A screen console is a folded steel shell, open at the back, that wraps round a square-sided post. On each side of the post this part carries the shell and closes its back.

Datum: the post's side face and the console's mid-height.
- Inner face of the shell's side wall: 47 mm from the post.
- Inner faces of its top and bottom: ±84.5 mm.
- The corners between them are cut off at 45°. Inside, the cut runs from (47, 56) to (19, 84.5), and likewise below.
- The shell is 3 mm sheet. Its M4 screws come through the side wall at heights ±40, 8 mm in from the shell's rear edge.
- Someone pressing on the screen puts 150 N on each side.
- The post is 4 mm steel tube. At mid-height its side has a 22 mm hole for leads, centred 28 mm in from the shell's rear edge, with a rubber grommet 27 mm across.
- Indoor use; 400 a year.

The screws come in sideways, so the part must offer a thread in its edge. A 10 mm S235 plate does that without a folded flange: an M4 hole in the middle of the edge keeps 3 mm of steel on both sides. The holes are threaded 12 mm deep, and an M4 x 12 screw uses 9 mm of that after the shell's 3 mm.

The plate is 47 mm wide, from the post to the shell's side wall, so the screws pull the wall straight on to it. It is 168 mm tall, which leaves 0.5 mm at top and bottom for the shell to slide over after painting. The outer corners are cut by 29 mm and clear the shell's bevels by just under 1 mm.

It is laser-cut, tapped and welded to the post along its straight side. The grommet in the post ends 1.5 mm from the plate's front face, so the weld on that face leaves out the middle 40 mm. Being flat and the same above and below, one piece turned over fits the other side.

The part in FreeCAD (millimetres):

```python
"""Console back.

x runs outward from the middle of the post, whose side face is at x = 120; y runs up from the console's mid-height, and z from the plate's front face to the rear.
"""

import FreeCAD as App
import Part
from FreeCAD import Vector

REAR = Vector(1, 0, 0)
PITCH = {3: 0.5, 4: 0.7, 5: 0.8, 6: 1, 8: 1.25, 10: 1.5, 12: 1.75, 16: 2}
SHEET = 3
PLATE = 10
POST_HALF = 120
CONSOLE_HALF = 170
CONSOLE_Z = (1485, 1660)
CONSOLE_CORNER = 30


def bore(shape, diameter, z0, z1, places):
    """Cut a cylinder from z0 to z1 along REAR at each place."""
    return shape.cut([Part.makeCylinder(diameter / 2, abs(z1 - z0), p + REAR * min(z0, z1), REAR) for p in places])


def tap(shape, size, start, depth, screws, blind=False):
    """Tapped holes that begin start below the heads; a blind one is drilled three pitches deeper."""
    shape = bore(shape, size, -start + 0.5, -start - depth, screws)
    if blind:
        shape = bore(shape, core_drill(size), -start, -start - depth - 3 * PITCH[size], screws)
    return shape


def core_drill(size):
    return {8: 6.8, 12: 10.2}.get(size, size - PITCH[size])


edge, half = CONSOLE_HALF - SHEET, (CONSOLE_Z[1] - CONSOLE_Z[0]) / 2 - SHEET - 0.5
corner = CONSOLE_CORNER - 1
plan = Part.makePolygon([
    Vector(POST_HALF, -half, 0),
    Vector(edge - corner, -half, 0),
    Vector(edge, -half + corner, 0),
    Vector(edge, half - corner, 0),
    Vector(edge - corner, half, 0),
    Vector(POST_HALF, half, 0),
    Vector(POST_HALF, -half, 0),
])
back = Part.Face(plan).extrude(Vector(0, 0, PLATE))
back = tap(back, 4, 0, 12, [Vector(edge, dy, PLATE / 2) for dy in (-40, 40)], blind=True)

result = back.removeSplitter()
Part.show(result)
```
